This is the front half of a robotic hand's forearm, and it joins the hand to its box. Datum: middle of the wrist, z up, y to the back. Sizes in mm.

- Palm, above: rims meet at z = 0, 52 wide and 27 deep. Its three M2 bosses face back at y = -9, at (x, z) = (±12, 10) and (0, 14), with spigots 5 across and 0.8 high.
- Lid, below: top at z = -94, with M2 screws from beneath at (x, y) = (0, -27) and (±41, -8).
- Servo board: front face at y = -5, M2 screws at (x, z) = (±35.2, -75) and (±25.5, -38). Servos reach y = -23.4.
- Rear cover: meets you at y = 0, M2 screws at (±42, -86).

Carried level by the palm, either way up, the box and forearm put 0.65 N m on the wrist. Pupils rebuild it about ten times. 4,000 a year.

The part is an open shell with many bosses, so it is moulded in ABS with a 2.3 mm wall. It tapers from about 96 mm wide at the lid to 52 mm at the wrist, and the servos fit inside.

A tongue 36 mm wide, 3 mm thick and 18.5 mm high reaches up behind the palm's bosses. Recesses 0.8 mm deep take the spigots. The rims bear about 15 mm in front of the tongue, so 0.65 N m pulls it with 43 N. The other way up they bear at the seam, 7.5 mm behind its middle: 87 N, or 29 N a screw. It stands on a shelf that runs from wall to wall over four gussets.

At the foot a flange 3.1 mm thick takes the lid screws. All nine threads in this part are brass inserts, since it will be reopened often. Bosses for the board and cover carry 5 mm spigots that locate those pieces before the screws go in. The mould opens front to back, with one slide for the foot.

The part in build123d (millimetres):

```python
"""Front wrist."""

import functools
import math
from build123d import *

CLEAR_D = 2.4
INSERT_D = 3  # the hole for an M2 heat-set insert, 0.5 under its knurl
FOREARM_H = 94
WALL = 2.3
FRONT, BACK = -1, 1
FOREARM = [
    (-94, -48, 48, [(-47, 22), (-32, 31), (-11, 34), (11, 34), (32, 31), (47, 22)], [(-46, 16), (-29, 28), (0, 29), (29, 28), (46, 16)], 12),
    (-90, -48, 48, [(-47, 22), (-32, 31), (-11, 34), (11, 34), (32, 31), (47, 22)], [(-46, 16), (-29, 28), (0, 29), (29, 28), (46, 16)], 12),
    (-81, -46, 46, [(-45, 22), (-31, 31), (-11, 34), (11, 34), (31, 31), (45, 22)], [(-44, 16), (-28, 27), (0, 28), (28, 27), (44, 16)], 12),
    (-47, -38, 38, [(-37, 21), (-25, 29), (-9, 31), (9, 31), (25, 29), (37, 21)], [(-35, 13), (-23, 21), (0, 22), (23, 21), (35, 13)], 9),
    (-13, -29, 29, [(-28, 20), (-19, 27), (-7, 28), (7, 28), (19, 27), (28, 20)], [(-27, 10), (-19, 15), (0, 16), (19, 15), (27, 10)], 7),
    (0, -26, 26, [(-25, 20), (-17, 26), (-6, 27), (6, 27), (17, 26), (25, 20)], [(-24, 8), (-15, 14), (0, 15), (15, 14), (24, 8)], 6),
]
PALM = [
    FOREARM[-1],
    (8, -26, 26, [(-25, 20), (-17, 27), (-6, 28), (6, 28), (17, 27), (25, 20)], [(-24, 8), (-15, 14), (0, 15), (15, 14), (24, 8)], 6),
    (15, -29, 26, [(-28, 24), (-19, 30), (-6, 30), (5, 30), (16, 28), (25, 20)], [(-27, 8), (-16, 14), (0, 15), (15, 14), (24, 8)], 6),
    (23, -40, 27, [(-37, 30), (-16, 35), (-3, 33), (4, 32), (11, 32), (26, 25)], [(-38, 8), (-22, 14), (-2, 15), (16, 14), (25, 8)], 8),
    (32, -49, 33, [(-46, 37), (-16, 37), (-6, 25), (3, 23), (14, 33), (31, 29)], [(-47, 8), (-27, 14), (-4, 16), (17, 14), (31, 8)], 8),
    (42, -54, 36, [(-52, 41), (-26, 41), (-17, 18), (2, 16), (23, 33), (34, 30)], [(-52, 8), (-30, 14), (-5, 16), (19, 14), (34, 8)], 7),
    (52, -56, 39, [(-54, 43), (-29, 43), (-22, 14), (6, 13), (30, 32), (37, 30)], [(-54, 8), (-32, 14), (-5, 16), (21, 14), (37, 8)], 6),
    (60, -57, 42, [(-56, 30), (-31, 34), (-24, 13), (12, 13), (35, 31), (41, 29)], [(-55, 8), (-33, 14), (-5, 16), (22, 14), (40, 8)], 6),
    (68, -58, 45, [(-57, 13), (-35, 14), (-25, 13), (19, 13), (39, 31), (44, 29)], [(-56, 8), (-33, 14), (-5, 16), (23, 14), (43, 8)], 7),
    (77, -58, 47, [(-57, 12), (-40, 13), (-25, 13), (27, 13), (40, 18), (46, 17)], [(-56, 8), (-33, 14), (-5, 15), (24, 14), (45, 8)], 9),
    (87, -58, 48, [(-56, 12), (-40, 13), (-25, 13), (29, 13), (41, 13), (47, 11)], [(-56, 8), (-33, 12), (-5, 13), (24, 12), (47, 8)], 11),
    (95, -55, 48, [(-54, 11), (-40, 12), (-25, 12), (29, 12), (41, 11), (47, 9)], [(-53, 7), (-33, 10), (-5, 10), (24, 10), (47, 7)], 11),
    (100, -51, 48, [(-50, 7), (-38, 8), (-25, 8), (29, 8), (40, 7), (47, 5)], [(-49, 5), (-33, 6), (-5, 6), (24, 6), (47, 4)], 9),
    (101, -45, 43, [(-44, 2), (-36, 2), (-25, 2), (29, 2), (36, 2), (42, 2)], [(-44, 2), (-33, 2), (-5, 2), (24, 2), (42, 2)], 5),
]
KNUCKLE_FALL, FALL_FROM, FALL_TO = 0.11, 68, 98  # the knuckle line falls toward the little finger
BOSS_D = 6
SPIGOT_D = 5
SPIGOT_H = 0.8
RIB = 1.3
WRIST_BOSSES = [(-42, -86, 20), (42, -86, 20)]
BOARD_BOSSES = [(-35.2, -75, 19), (35.2, -75, 19), (-25.5, -38, 19), (25.5, -38, 19)]
TONGUE_BOSSES, TONGUE_Y, TONGUE_T, TONGUE_W, TONGUE_H = [(-12, 10, 16), (12, 10, 15.5), (0, 14, 17)], -9, 3, 36, 18.5
SHELF_W, GUSSETS, GUSSET_T, GUSSET_H = 41, (-16, -6, 6, 16), 2, 11  # the tongue's shelf
FLANGE_T, LID_SCREWS = 3.1, [(0, -27), (-41, -8), (41, -8)]
BOARD_Y = -5
CORE_DRAFT = 0.6
LOW, HIGH = (Align.CENTER, Align.CENTER, Align.MIN), (Align.CENTER, Align.CENTER, Align.MAX)


def tan(degrees):
    return math.tan(math.radians(degrees))


def eased(rows, per=3):
    """Rows at short steps on a smooth curve that starts and ends on the first and last row and is led by the others."""
    rows = [[2 * a - b for a, b in zip(*rows[:2])], *rows, [2 * a - b for a, b in zip(*rows[:-3:-1])]]
    spots = [(k, i / per) for k in range(len(rows) - 3) for i in range(per)] + [(len(rows) - 4, 1)]
    return [[((1 - t) ** 3 * a + (3 * t**3 - 6 * t * t + 4) * b + (3 * t * (1 + t - t * t) + 1) * c + t**3 * d) / 6 for a, b, c, d in zip(*rows[k : k + 4])] for k, t in spots]


def rounded(points, reaches):
    """The poles of a line from the first point to the last that rounds each corner between them over its reach."""
    poles = [points[0]]
    for k, (a, b, c, reach) in enumerate(zip(points, points[1:], points[2:], reaches)):
        back = (a - b).normalized() * min(reach, (a - b).length * (0.8 if k == 0 else 0.42))
        on = (c - b).normalized() * min(reach, (c - b).length * (0.8 if k == len(points) - 3 else 0.42))
        poles += [b + back, b + back * 0.45, b + on * 0.45, b + on]
    return poles + [points[-1]]


def curve(poles):
    return Edge.make_bspline(poles, [0] * 3 + list(range(len(poles) - 2)) + [len(poles) - 3] * 3, 3)


def inward(net, wall, heights):
    """The poles of the face that lies one wall inside a net of poles, at those heights."""
    columns = []
    for j in range(len(net[0])):
        moved = []
        for i, row in enumerate(net):
            across = row[min(j + 1, len(row) - 1)] - row[max(j - 1, 0)]
            along = net[min(i + 1, len(net) - 1)][j] - net[max(i - 1, 0)][j]
            point = row[j] + across.cross(along).normalized() * wall
            if not moved or point.Z > moved[-1].Z + 0.2:
                moved.append(point)
        spans = [next((pair for pair in zip(moved, moved[1:]) if pair[1].Z >= z), moved[-2:]) for z in heights]
        columns.append([a + (b - a) * ((z - a.Z) / (b.Z - a.Z)) for z, (a, b) in zip(heights, spans)])
    rows = [list(row) for row in zip(*columns)]
    for row in rows:
        row[1:-1] = [(a + b * 2 + c) / 4 for a, b, c in zip(row, row[1:], row[2:])]
        for order, way in ((range(1, len(row) // 2), 1), (range(len(row) - 2, len(row) // 2, -1), -1)):
            for j in order:
                least = row[j - way].X + way * (0.05 + abs(row[j].Y - row[j - way].Y) * tan(1.5))
                row[j] = Vector(max(row[j].X, least) if way > 0 else min(row[j].X, least), row[j].Y, row[j].Z)
        row[0], row[-1] = (Vector(p.X, -1, p.Z) for p in (row[0], row[-1]))
    return rows


@functools.cache
def skin(part, side, wall=0):
    """The front or back half of the forearm or palm; with a wall, the room inside it, which runs past the seam and the open ends."""
    rows = {"forearm": FOREARM, "palm": PALM}[part]
    rows = eased([(z, x0, 0, *(v for corner in (front if side == FRONT else back) for v in corner), x1, 0, reach) for z, x0, x1, front, back, reach in rows])
    net = [rounded([Vector(x, depth, z) for x, depth in zip(xy[::2], xy[1::2])], [reach] * len(xy)) for z, *xy, reach in rows]
    if wall:
        low, high = rows[0][0] - 1, rows[-1][0] + (1 if part == "forearm" else -wall - 1)
        net = inward(net, wall, [low + (high - low) * k / (len(rows) - 1) for k in range(len(rows))])
    sections = []
    for row in net:
        t = min(max((row[0].Z - FALL_FROM) / (FALL_TO - FALL_FROM), 0), 1)
        fall = t * t * (3 - 2 * t)
        poles = [Vector(p.X, side * p.Y, p.Z - fall * (KNUCKLE_FALL * p.X + tan(2) * p.Y)) for p in row]
        sections.append(Wire([curve(poles), Edge.make_line(poles[-1], poles[0])]))
    return Solid.make_loft(sections)


def across(y):
    """The plane at that depth, with the hand's x and z as its axes; it faces the front."""
    return Plane.XZ.offset(-y)


def rib(x0, x1, z0, z1, top, side, deep=45):
    """A drafted block that runs from its top into the shell on that side."""
    more = deep * tan(CORE_DRAFT)
    with BuildPart() as part:
        for y, grow in ((top, 0), (top + side * deep, more)):
            with BuildSketch(across(y)):
                with Locations(((x0 + x1) / 2, (z0 + z1) / 2)):
                    Rectangle(x1 - x0 + 2 * grow, z1 - z0 + 2 * grow)
        loft(ruled=True)
    return part.part


def posts(spots, d, top, side, deep=45):
    """Drafted round posts that run from their top into the shell on that side."""
    return [Pos(x, top, z) * Rot(-90 * side, 0, 0) * Solid.make_cone(d / 2, d / 2 + deep * tan(CORE_DRAFT), deep) for x, z, _ in spots]


def with_insert_seats(shell, spots, top, facing=BACK):
    """Gives each boss a spigot that pilots the mating piece, a hole for its insert and a cored hole under it."""
    with BuildPart() as part:
        add(shell)
        for x, z, cored in spots:
            with Locations(Pos(x, top, z) * Rot(-90 * facing, 0, 0)):
                Cone(SPIGOT_D / 2, SPIGOT_D / 2 - 0.15, SPIGOT_H, align=LOW)
        for x, z, cored in spots:
            with Locations(Pos(x, top + facing * SPIGOT_H, z) * Rot(-90 * facing, 0, 0)):
                Cone(INSERT_D / 2 - 4.8 * tan(CORE_DRAFT), INSERT_D / 2, 4.8, align=HIGH, mode=Mode.SUBTRACT)
                Cone(1.4 - cored * tan(CORE_DRAFT), 1.4, cored + SPIGOT_H, align=HIGH, mode=Mode.SUBTRACT)
    return part.part


def nests(spots, y):
    """What a piece loses where it is screwed onto bosses whose tops lie at y: a recess for each spigot and a hole for each screw."""
    with BuildPart() as part:
        with BuildSketch(across(y)):
            with Locations(*[(x, z) for x, z, _ in spots]):
                Circle(SPIGOT_D / 2 + 0.2)
        extrude(amount=-SPIGOT_H)
        with BuildSketch(across(y)):
            with Locations(*[(x, z) for x, z, _ in spots]):
                Circle(CLEAR_D / 2)
        extrude(amount=-4)
    return part.part


@functools.cache
def make_front_wrist():
    with BuildPart() as flange:  # for the screws through the lid
        with BuildSketch(Plane.YZ):
            Polygon((2, -FOREARM_H - 2), (2, FLANGE_T - FOREARM_H), (-40, FLANGE_T - FOREARM_H + 42 * tan(CORE_DRAFT)), (-40, -FOREARM_H - 2), align=None)
        extrude(amount=55, both=True)
        with BuildSketch(Plane.XY.offset(-FOREARM_H - 3)):
            Polygon((-37, 4), (-35, -17), (-22, -22), (22, -22), (35, -17), (37, 4), align=None)
        extrude(amount=10, mode=Mode.SUBTRACT)
    with BuildPart() as slope:  # draft on top of the shelf, inside the palm's rim
        with BuildSketch(Plane.YZ):
            Polygon((TONGUE_Y - 15, 0), (TONGUE_Y, 0), (TONGUE_Y, 0.5), align=None)
        extrude(amount=SHELF_W / 2, both=True)
        with BuildSketch():
            half = [(SHELF_W / 2, 0), (SHELF_W / 2, TONGUE_Y - 9), (10, TONGUE_Y - 15)]
            Polygon(*[(-x, y) for x, y in half], *half[::-1], align=None)
        extrude(amount=1, mode=Mode.INTERSECT)
    with BuildPart() as room:
        add(skin("forearm", FRONT, WALL))
        add(flange.part, mode=Mode.SUBTRACT)
        add(posts(WRIST_BOSSES, BOSS_D, 2, FRONT) + posts(BOARD_BOSSES, BOSS_D, BOARD_Y, FRONT), mode=Mode.SUBTRACT)
        # The tongue's shelf runs from wall to wall and stands on gussets
        add(rib(-SHELF_W / 2, SHELF_W / 2, -WALL, 2, TONGUE_Y + TONGUE_T, FRONT), mode=Mode.SUBTRACT)
        add(rib(-35, 35, -WALL - 0.9, -0.6, TONGUE_Y + TONGUE_T + 0.5, FRONT), mode=Mode.SUBTRACT)
        add([rib(x - GUSSET_T / 2, x + GUSSET_T / 2, -GUSSET_H, -1, TONGUE_Y + TONGUE_T - 1, FRONT) for x in GUSSETS], mode=Mode.SUBTRACT)
        add(rib(-35, 35, -GUSSET_H - RIB, 0.2 - GUSSET_H, TONGUE_Y + TONGUE_T - 0.5, FRONT), mode=Mode.SUBTRACT)
    with BuildPart() as shell:
        add(skin("forearm", FRONT))
        add(room.part, mode=Mode.SUBTRACT)
        with BuildSketch(across(TONGUE_Y)):  # the tongue that carries the palm, flared at its foot
            half = [(SHELF_W / 2, 0), (SHELF_W / 2, 0.5), (TONGUE_W / 2, 2.2), (TONGUE_W / 2, TONGUE_H - 6), (4, TONGUE_H)]
            Polygon(*half, *[(-x, z) for x, z in half[::-1]], align=None)
        extrude(amount=-TONGUE_T)
        add(slope.part)
        add(nests(TONGUE_BOSSES, TONGUE_Y), mode=Mode.SUBTRACT)
        with Locations(*[(x, y, -FOREARM_H) for x, y in LID_SCREWS]):
            Cylinder(INSERT_D / 2, FLANGE_T + 0.6, align=LOW, mode=Mode.SUBTRACT)
    return with_insert_seats(with_insert_seats(shell.part, WRIST_BOSSES, 0), BOARD_BOSSES, BOARD_Y)


result = make_front_wrist()
```
